A servo motor's rotor core is a stack of thin sheets between two end plates on a shaft. Something must close the stack at the rear and stay put for life.

Take the rear face of the rear end plate as datum. Behind it the shaft runs on at 27.96 mm diameter for 6 mm, then drops to 22 mm. A ball bearing of 40 mm outside diameter starts at 7 mm, and its outer ring stands still while the rotor turns at up to 4,500 rpm. The stack's length varies by 0.4 mm either way, and the datum moves with it.

The axial load to allow for is 147 N, the most the shaft sees. The part goes on from the rear, after the end plate. 6,000 a year.

Because the stack ends where it ends, the lock has to grip anywhere on the seat. A plain ring pressed on until it meets the end plate does that; a circlip would need its groove in a fixed place.

The bore is 27.92 mm on the 27.96 mm seat, 0.04 of interference. With 38 mm outside, the pressure is 0.04 × 210,000 / 27.96 × 0.229 = 69 MPa. Over 4.5 mm of grip and a friction of 0.12 that holds about 3.3 kN, far above 147 N. Hoop stress at the bore is about 230 MPa, which drawn free-cutting steel bears.

The ring is 5 mm long. That leaves 1 mm of seat behind it for a long stack, and 2 mm to the bearing. A 0.5 mm lead-in at the front of the bore starts it straight on the shaft. It is turned, bored and parted off from bar in one chucking, so bore and face are square.

The part in CadQuery (millimetres):

```python
"""Rotor ring. Pressed home against the end plate, wherever the stack ends; the seat has a millimetre to spare."""

import cadquery as cq

LEAD_IN = 0.5
HOLE_LEAD = 0.3
PLAY = 0.04
CORE_BORE = 28
ROTOR_RING_D, ROTOR_RING_L, ROTOR_RING_GRIP = 38, 5, 0.04

ROTOR_RING_BORE = CORE_BORE - PLAY - ROTOR_RING_GRIP

part = (
    cq.Workplane("XY")
    .circle(ROTOR_RING_D / 2)
    .circle(ROTOR_RING_BORE / 2)
    .extrude(ROTOR_RING_L)
)

# The turned lead-in of the bore
part = part.faces("<Z").edges(cq.selectors.RadiusNthSelector(0)).chamfer(LEAD_IN)

# The outer edge of the end face
part = part.faces("<Z").edges(cq.selectors.RadiusNthSelector(-1)).chamfer(HOLE_LEAD)

result = part
```
